- One half of a split wheel for a small field robot, on the hub's side.
- Datum: the wheel's middle plane, where it lies flat against the other half, and the axle's axis.
- Tyre 13x5.00-6 with inner tube: bead seat 152.3 mm across, bead heel 39.9 mm from the middle plane. The valve leaves through the other half.
- Hub: face 110 mm across, pilot 38 mm. Four M10 threads on a 90 mm circle, and midway between them four 13 mm pockets.
- Four M6 studs from the other half, on the same circle at the pockets, hold the halves together when the wheel is off.
- Load: 530 N of weight, 260 N sideways at the ground, 165 mm from the axis, and 100 N m of drive.
- Wet soil.
- 80 a year.

This is a round dish of even thickness, and 80 a year don't pay for press tools. I spin it over a chuck from 2.28 mm DC01, which is soft enough for the deep shape, then drill and powder coat it.

A flat disc lies between hub and mating half. From a radius of 63 mm the wall slopes out to the bead seat, then turns up into a flange that stops the tyre's heel. The flange's edge flares outward, so the tyre meets no sharp rim. Bends have an inside radius of 4 mm.

The centre hole is 38.5 mm, an easy fit on the pilot. Four 11 mm holes pass the M10 bolts. Four of 6.6 mm pass the studs, whose nuts then sink into the hub's pockets.

The part in build123d (millimetres):

```python
"""Inner rim half."""

from collections import defaultdict, namedtuple
from math import cos, radians, sin
from build123d import *

PITCH = {2: 0.4, 2.5: 0.45, 3: 0.5, 4: 0.7, 5: 0.8, 6: 1, 8: 1.25, 10: 1.5, 12: 1.5, 16: 1.5}
CLEAR = {2: 2.4, 2.5: 2.9, 3: 3.4, 4: 4.5, 5: 5.5, 6: 6.6, 8: 9, 10: 11}
RIM_T, RIM_SEAT, RIM_HALF, RIM_R, RIM_BEND = 2.28, 75, 41, 96, 4
RIM_WELL = (63, 17)
WHEEL_PCD = 90
HUB_PILOT = 19
Bore = namedtuple("Bore", "at way d depth kind sink pocket blind", defaults=("drill", 0, None, False))
DOWN = (0, 0, -1)
CUT = Mode.SUBTRACT


def polar(r, turn):
    return r * cos(radians(turn)), r * sin(radians(turn))


def circle_of(pcd, count, first=0):
    return [polar(pcd / 2, first + 360 * k / count) for k in range(count)]


def level(points, z):
    return [(x, y, z) for x, y in points]


def plain(points, way, d, depth, **more):
    return [Bore(tuple(p), tuple(way), d, depth, **more) for p in points]


def clear(points, way, m, depth):
    return plain(points, way, CLEAR[m], depth)


def drill(bores):
    """Cuts holes into the part being built. A blind thread has three more pitches of core hole."""
    alike = defaultdict(list)
    for b in bores:
        alike[b._replace(at=None, way=None)].append(Plane(b.at, z_dir=b.way).location)
    for b, mouths in alike.items():
        r, wide = b.d / 2, b.pocket[0] / 2 if b.pocket else max(b.sink, b.d) / 2
        wall = [(wide, -0.6)] + ([(wide, b.pocket[1]), (r, b.pocket[1])] if b.pocket else [(wide, 0), (r, wide - r)] if b.sink else [])
        wall.append((r, b.depth + (0 if b.blind else 0.3)))
        if b.blind and b.kind != "drill":
            core, more = (r - PITCH[b.d] / 2, 3 * PITCH[b.d]) if b.kind == "tap" else (r - 0.1, 1)
            wall += [(core, b.depth), (core, b.depth + more)]
        tool = Solid.revolve(outline([(0, -0.6), *wall, (0, wall[-1][1])], Plane.XZ), 360, Axis.Z)
        with Locations(*mouths):
            add(tool, mode=CUT)


def outline(points, plane=Plane.XY):
    """A face through the points; corners given as (u, v, r) are rounded to r."""
    face = Face(Wire.make_polygon([p[:2] for p in points]))
    for p in points:
        if len(p) == 3:
            face = face.fillet_2d(p[2], [face.vertices().sort_by_distance((*p[:2], 0))[0]])
    return plane * (face if face.normal_at().Z > 0 else -face)


def strip(middle, t, plane, r=None):
    """The section of sheet bent along a middle line, with an inside radius of one thickness unless r is given."""
    line, sides = [Vector(p) for p in middle], {1: [], -1: []}
    runs = [(b - a).normalized() for a, b in zip(line, line[1:])]
    for k, p in enumerate(line):
        a, b = runs[max(k - 1, 0)], runs[min(k, len(runs) - 1)]
        mitre = Vector(-a.Y - b.Y, a.X + b.X) / (1 + a.dot(b))
        for s, side in sides.items():
            q, bend = p + mitre * (s * t / 2), a.cross(b).Z
            side.append((q.X, q.Y) if abs(bend) < 1e-9 else (q.X, q.Y, (r or t) + (0 if bend * s > 0 else t)))
    return outline(sides[1] + sides[-1][::-1], plane)


RIM_STUDS = circle_of(WHEEL_PCD, 4)  # flush studs keep the rim's halves together when the wheel is off
RIM_LINE = [(HUB_PILOT + 0.25, RIM_T / 2), (RIM_WELL[0], RIM_T / 2), (RIM_SEAT, RIM_WELL[1]), (RIM_SEAT, RIM_HALF), (RIM_R - 6, RIM_HALF), (RIM_R, RIM_HALF + 7)]  # 6 inch bead seat
RIM_HOLES = clear(level(circle_of(WHEEL_PCD, 4, 45), RIM_T), DOWN, 10, RIM_T)
INNER_RIM_HOLES = RIM_HOLES + clear(level(RIM_STUDS, RIM_T), DOWN, 6, RIM_T)
bores = INNER_RIM_HOLES

with BuildPart() as rim:
    revolve(strip(RIM_LINE, RIM_T, Plane.XZ, RIM_BEND), Axis.Z)
    drill(bores)

result = rim.part
```
